- This rail ties the two front posts of a circulator's cabinet together and carries the lower hinge pin of its door.
- Datum: floor, cabinet's middle and front face.
- The posts' inner faces stand 275 left and right of the middle.
- The grille panel below ends at 1038 high; the door above starts at 1085. The rail fills the strip between them, in plain view. No opening may pass a 12 mm finger.
- Hinge pin: 260 right of the middle, 9 behind the front, with a stub of 7.9 diameter that goes down into the rail. Its collar holds the door 4 above the rail.
- The door weighs about 6.5 kg.
- Behind, cable glands come as near as 46 to the front face.
- An earth stud is welded on at the back, 140 left of the middle.
- Indoors, near wet benches; 200 a year.

A 47 mm strip has to be filled between grille and door. The pin's collar takes 4 mm above the rail, and I leave 3 mm below it so that the grille comes off freely. That makes the rail 40 mm high, with gaps far too small for a finger. At 40 mm deep it stays 6 mm clear of the glands.

It is a 550 mm length of brushed 304 square tube, sawn to fit between the posts. Stainless suits a visible strip near wet benches, and the earth stud can be welded straight to it.

The door's 65 N acts only 15 mm from the post, a moment of about 1 N m, so bending is no concern. The wall is 2 mm because it alone guides the pin's stub until the pin is welded.

The 8 mm hole goes through the upper wall only, 9 mm behind the front face. The lower wall stays whole.

The part in OpenSCAD (millimetres):

```openscad
// Front rail.

$fn = 96;

WIDTH = 650;
DEPTH = 700;
FRONT_Y = -DEPTH / 2;
POST = 50;
POST_R = 3;
BAY_W = WIDTH - 2 * POST;
FRONT_RAIL = 40;
FRONT_RAIL_WALL = 2;
HINGE_X = 260;
HINGE_Y = -341;
PIVOT_D = 8;

module rounded_square(side, r) {
    offset(r = r)
        square(side - 2 * r, center = true);
}

// A square tube along x, centred on the origin.
module square_tube(side, wall, r, length) {
    rotate([90, 0, 90])
        linear_extrude(height = length, center = true)
            difference() {
                rounded_square(side, r);
                rounded_square(side - 2 * wall, r - wall);
            }
}

difference() {
    square_tube(FRONT_RAIL, FRONT_RAIL_WALL, POST_R, BAY_W);

    // The hinge pivot goes through the top wall only.
    translate([HINGE_X, HINGE_Y - FRONT_Y - FRONT_RAIL / 2, 0])
        cylinder(d = PIVOT_D, h = FRONT_RAIL);
}
```
